- Protects a 4.5 mm PVC-jacketed data cable where it leaves a plug; the cable may not bend tighter than 22.5 mm radius.
- Datum, mm: x forward from the plug's port, so the boot lies at negative x; cable axis at y 0, z 4.3.
- The plug's split housing ends at x -8.8. Its opening is 8.1 × 5.8, with a groove 10.1 wide from x -8.05 to -6.85.
- A release yoke swings back to x -10: legs with inner faces at y ±6.2, and rails down to z 7.3 outside y ±5.2.
- A pull strap runs above, underside z 9.0, from x -9.3 back. Ahead of that it slopes down to z 7.8 at x -7. A pull draws it back 1.5 mm.
- Width limit 14.0, because other plugs sit alongside; length limit x -60.
- Must stay on the jacket without loose parts. The cable's ends are stripped afterwards.
- 0 to 70 °C.
- Two per cable, 600,000 a year.

Moulding the boot straight onto the unstripped jacket fixes it without glue or clips. TPE is soft enough to bend with the cable.

A flange 10 mm wide and 1.1 mm long drops into the housing's groove. Behind the housing the section is only 12 × 7 mm with large corner radii as far as x -11, which lets the yoke swing past. It then grows to 13.2 × 9 mm. Its top is at z 8.8, 0.2 mm below the strap.

From x -20 the body tapers to 7.6 × 7.4 mm at x -42. Eight rows of 0.5 mm slots, 2.4 mm apart and cut in turn from above and below and from both sides, let it flex in both planes. A sleeve 0.6 mm thick stays closed round the jacket under the slots. All slots open toward the mould's halves, so no slides are needed.

The slots are narrow and far apart so that they close before the cable bends to its 22.5 mm radius. Those of one plane lie 4.8 mm apart and reach at least 3.87 mm out from the cable's axis, so between stiff ribs they close at 4.8 × 3.87 / 0.5 = 37 mm. A diagonal pull bends the boot in both planes at once and closes them at 37 / √2 = 26 mm. Ten rows of 1 mm slots, 1.9 mm apart, would close only at 3.8 × 3.84 / 1 = 14.6 mm, and in a diagonal pull at about 10 mm. The margin is for the give of the soft ribs, and a moulded sample pulled sideways and diagonally must show that it is enough, also where the cable leaves the boot.

CAD program (CadQuery, mm):

```python
"""Boot. Moulded on the jacket; its flange lies in a groove of the plug's housing."""

import cadquery as cq

SPLIT = 4.3
PLAY = 0.1
HEAD_L = 8.8
FLANK_W = 12.2
DECK = 7.8
CABLE_D = 4.5
BOOT_END, BOOT_KNEE, BOOT_STEP, BOOT_W, BOOT_H, BOOT_TIP = -42, -20, -11, 13.2, 9, 7.4
NECK_W, NECK_H, NECK_R, FLANGE_FROM, FLANGE_TO, FLANGE_W = 8, 5.7, 2.4, -8, -6.9, 10
SLOT_FROM, SLOT_PITCH, SLOT_W, SLOT_ROWS, SLOT_WEB = -23, 2.4, 0.5, 8, 2.4  # the slots close before the cable bends too tightly


def rounded(w, h, r):
    """A rectangle with rounded corners."""
    return cq.Sketch().rect(w, h).vertices().fillet(r)


def bar(x0, x1, w, h, r):
    """A rounded bar along the cable's axis."""
    return cq.Workplane("YZ", origin=(x0, 0, SPLIT)).placeSketch(rounded(w, h, r)).extrude(x1 - x0)


def rod(x0, x1, d):
    """A cylinder on the cable's axis."""
    return cq.Workplane("YZ", origin=(x0, 0, SPLIT)).circle(d / 2).extrude(x1 - x0)


sections = [
    rounded(w, h, BOOT_TIP / 2 - 0.1).moved(cq.Location((0, 0, x)))
    for x, w, h in ((BOOT_STEP, BOOT_W, BOOT_H), (BOOT_KNEE, BOOT_W, BOOT_H), (BOOT_END, BOOT_TIP + 0.2, BOOT_TIP))
]
part = cq.Workplane("YZ", origin=(0, 0, SPLIT)).placeSketch(*sections).loft(ruled=True)

# slots, in turn from above and below and from both sides
for row in range(SLOT_ROWS):
    part = part.cut(
        cq.Workplane("XY" if row % 2 else "XZ", origin=(SLOT_FROM - row * SLOT_PITCH, 0, SPLIT))
        .rarray(1, BOOT_W + SLOT_WEB, 1, 2)
        .box(SLOT_W, BOOT_W, BOOT_W)
    )

part = part.union(bar(BOOT_STEP, -HEAD_L, FLANK_W - 2 * PLAY, 2 * (DECK - SPLIT), BOOT_TIP / 2 - 0.6))
for x0, x1, w in ((-HEAD_L, FLANGE_FROM, NECK_W), (FLANGE_FROM, FLANGE_TO, FLANGE_W)):
    part = part.union(bar(x0, x1, w, NECK_H, NECK_R))

part = part.union(rod(BOOT_END, BOOT_KNEE, NECK_H))
part = part.cut(rod(BOOT_END, 0, CABLE_D))

result = part
```
